Three small servos each move a control surface on a model plane, and we need the link between servo arm and surface: 18,000 a year. At the surface end sits a bought nylon clevis with an M1.6 thread, running from 8 to 16 mm from its pin. The servo arm is nylon, 1.5 mm thick, with a 1.5 mm hole. Pin and arm hole are 43 mm apart at neutral, and whoever builds the plane must be able to fine-tune that. The link pushes and pulls with up to 11 N when a servo stalls. It gets wet, and it mustn't come off the arm in flight.

A single bent wire does this without a second fitting. I use 1.4 mm stainless 304, which doesn't mind the wet and runs in the arm's 1.5 mm hole with 0.1 mm of play.

One end has 7 mm of rolled M1.6 thread for the clevis. Each half turn changes the length by 0.175 mm.

The other end is a Z bend: the wire crosses the arm and runs on for 5 mm, so it can't slip out. The crossing is 4.4 mm between centre lines. After two 1.4 mm bend radii, 1.6 mm stays straight, just enough for the 1.5 mm arm.

Ahead of the Z the wire is cranked 2.2 mm sideways, which puts the middle of the arm in line with the clevis. At 11 N the crank sees 24 N mm, about 90 MPa. Buckling over 43 mm would take about 190 N.

The part in CadQuery (millimetres):

```python
"""Pushrod."""

import cadquery as cq

LINK_L = 43
ROD_D, ROD_THREAD, ROD_THREAD_L = 1.4, 1.6, 7
ROD_CRANK, ROD_BEND, ROD_TAIL = 4.4, 1.4, 5
CLEVIS_L = 16


def rod_line():
    """From the threaded end, through the servo arm with a Z bend; the clevis pin is the origin."""
    return [(CLEVIS_L - ROD_THREAD_L + 1, 0), (LINK_L - 2 * ROD_CRANK, 0), (LINK_L - ROD_CRANK, ROD_CRANK / 2), (LINK_L, ROD_CRANK / 2),
            (LINK_L, -ROD_CRANK / 2), (LINK_L + ROD_TAIL, -ROD_CRANK / 2)]


start = rod_line()[0][0]
path = cq.Wire.makePolygon([cq.Vector(x, y, 0) for x, y in rod_line()]).fillet(ROD_BEND)
thread = cq.Workplane("YZ", origin=(start, 0, 0)).circle(ROD_THREAD / 2).extrude(ROD_THREAD_L)
rod = (
    cq.Workplane("YZ", origin=(start, 0, 0))
    .circle(ROD_D / 2)
    .sweep(path, transition="transformed")
    .union(thread)
)

result = rod
```
